Upright posts guide the two lifting tools of a floor cleaning robot, two posts to each tool, in plastic bushes 50 mm long, with an oval bore of 12.3 × 15.6 mm at the narrow end. One post must serve both tools; the need is 6,000 a year. All heights count from the post's foot, where an M6 screw holds it through the tool; the screw enters up to 10 mm.

On the front tool the bush spans 48 to 98 mm at work, narrow end down. That tool can sink 6 mm and rises 25 mm, and with it raised there is a cover 108 mm above the foot. On the rear tool the bush spans 65 to 115 mm. If the front tool strikes a sill, each post takes 135 N sideways, acting 70 mm below its foot. Everything gets wet.

Length is the only tight choice. With the front tool sunk by 6 mm, the bush's top is 98 + 6 = 104 mm above the foot, and the post should still fill it. Raised, it must stay under 108 mm. I make it 106, which leaves 2 mm at either end. On the rear tool the same post fills 41 mm of the bush at work and 35 at its lowest, which I accept so as to have one part.

The diameter is 11.96 mm, for free running in the bore's 12.3 mm width. A sill strike bends the post most at the bush's lower end, with the tool sunk by 6 mm: 135 N × (70 + 54) mm = 16.7 N m. Over a section modulus of 168 mm³ that is 100 MPa, about half the yield of stainless 304.

The post is turned, then ground centreless so that it does not wear the bush. The foot is drilled 17 mm deep and tapped M6 for 13. A 1 mm chamfer leads it into the bush.

CAD program (build123d, mm):

```python
"""Guide post."""

import math
from build123d import *

ON_FLOOR = (Align.CENTER, Align.CENTER, Align.MIN)


def holes(places, d, depth):
    """Cuts holes into the piece that is being built, along -z of each place."""
    with Locations(*places):
        Cylinder(d / 2, depth, align=(Align.CENTER, Align.CENTER, Align.MAX), mode=Mode.SUBTRACT)


POST_D = 12
POST_LENGTH = 106
FLIP = Rot(180, 0, 0)


def turned(*steps, bore=0, edge=0.5):
    """A round piece along z, from (diameter, length) steps, with its ends broken."""
    points, z = [(bore / 2, 0)], 0
    for d, length in steps:
        points += [(d / 2, z), (d / 2, z + length)]
        z += length
    with BuildPart() as piece:
        with BuildSketch(Plane.XZ) as half:
            Polygon(*points, (bore / 2, z), align=None)
            if edge:
                chamfer([v for v in half.vertices() if v.X > bore / 2 + 1e-6 and min(abs(v.Y), abs(v.Y - z)) < 1e-6], edge)
        revolve(axis=Axis.Z)
    return piece.part


def drill_hole(place, d, thread, depth, thread_depth):
    """Cuts a blind hole, tapped or reamed to thread, with its 118 degree point into the piece that is being built, along -z of the place."""
    holes([place], d, depth)
    with Locations(place * Pos(0, 0, -depth) * FLIP):
        Cone(d / 2, 0, d / 2 / math.tan(math.radians(59)), align=ON_FLOOR, mode=Mode.SUBTRACT)
    holes([place], thread, thread_depth)


SHAFT_PLAY, END_HOLE = 0.04, (17, 13)  # depths of drill and M6 thread

with BuildPart() as post:
    add(turned((POST_D - SHAFT_PLAY, POST_LENGTH), edge=1))
    drill_hole(FLIP, 5, 6, *END_HOLE)

result = post.part
```
